An ion source's body is wider than the vacuum port it hangs from. This part passes through the port and carries the body. It has vacuum inside and out, so it need not seal.

Distances count from the port's face, inward.

- Port: 248 mm bore; the chamber's inner wall is up to 120 mm in.
- Feedthrough plate: shoulder at 21.8 mm, 240 mm across, with a spigot 199.8 mm across and 3 mm long. Eight M6 threads on 224 mm, from 22.5°.
- Back plate of the body: 6 mm thick, 208 mm bore, eight 6.6 mm holes on 224 mm, from 22.5°.
- The body's shroud reaches 8 mm behind the back plate and must clear the wall.
- Feedthroughs inside reach radius 77 mm.

On a side port the body pulls with 750 N across the axis, 420 mm from the feedthrough plate. Bake is 150 °C. Quantity: 40 a year.

The length follows from the thickest wall. At 110 mm, the shroud's end stands 21.8 + 110 - 8 = 123.8 mm from the port's face, which clears a 120 mm wall by 3.8 mm.

I turn a spool from 304 stainless. Its two rims are 240 mm across, 4 mm clear of the port all round, and 10 mm thick. Between them the waist drops to 208 mm, so the heads of the lower screws fit beside it and can be reached from outside. The lower rim has clearance holes. The upper one is tapped M6 right through, which traps no gas.

The 200 mm bore locates on the feedthrough plate's spigot, and a 3 mm spigot of 207.8 mm on top centres the back plate.

The side load gives 750 × 0.42 = 315 N·m. In the 4 mm waist that is only 315,000 / 128,000 = 2.5 MPa. The worst screw takes 4 × 315 / (8 × 0.224) = 700 N.

CAD program (build123d, mm):

```python
"""Neck. Heights count inward from the lower rim's face, which sits on the feedthrough plate's shoulder, 21.8 mm from the port's face."""

from math import cos, radians, sin
from build123d import *

def polar(r, angle):
    return r * cos(radians(angle)), r * sin(radians(angle))


def angles(n, start):
    return [start + 360 * i / n for i in range(n)]


def bolt_circle(d, n, start=0):
    return [polar(d / 2, a) for a in angles(n, start)]


def at(points, z, down=False):
    return [Pos(x, y, z) * Rot(180 * down, 0, 0) for x, y in points]


CLEAR = {2: 2.4, 3: 3.4, 4: 4.5, 5: 5.3, 6: 6.6, 8: 9}
NECK_D = 240
NECK_WAIST = 208
NECK_BORE = 200
NECK_RIM = 10
NECK_SCREWS = bolt_circle(224, 8, 22.5)
NECK_H = 110  # for a port of up to 120 from its face to the inside of the wall
SPIGOT_L = 3


def stepped(z, *steps):
    """The outline of a turned piece from z on: each step is a diameter and the height at which it ends."""
    starts = [z, *(end for _, end in steps)]
    return [(d / 2, level) for (d, end), start in zip(steps, starts) for level in (start, end)]


NECK_OUTSIDE = stepped(0, (NECK_D, NECK_RIM), (NECK_WAIST, NECK_H - NECK_RIM), (NECK_D, NECK_H), (NECK_WAIST - 0.2, NECK_H + SPIGOT_L))


def closed(outline):
    return Face(Wire.make_polygon([(r, 0, z) for r, z in outline]))


def section(outline):
    """The face between an outline and the axis."""
    return closed([*outline, (0, outline[-1][1]), (0, outline[0][1])])


def holes(places, d, depth=None):
    with Locations(*places):
        Hole(d / 2, depth)


with BuildPart() as part:
    revolve(section(NECK_OUTSIDE))
    Hole(NECK_BORE / 2)
    holes(NECK_SCREWS, CLEAR[6], NECK_RIM)
    holes(at(NECK_SCREWS, NECK_H), 6, NECK_RIM)

result = part.part
```
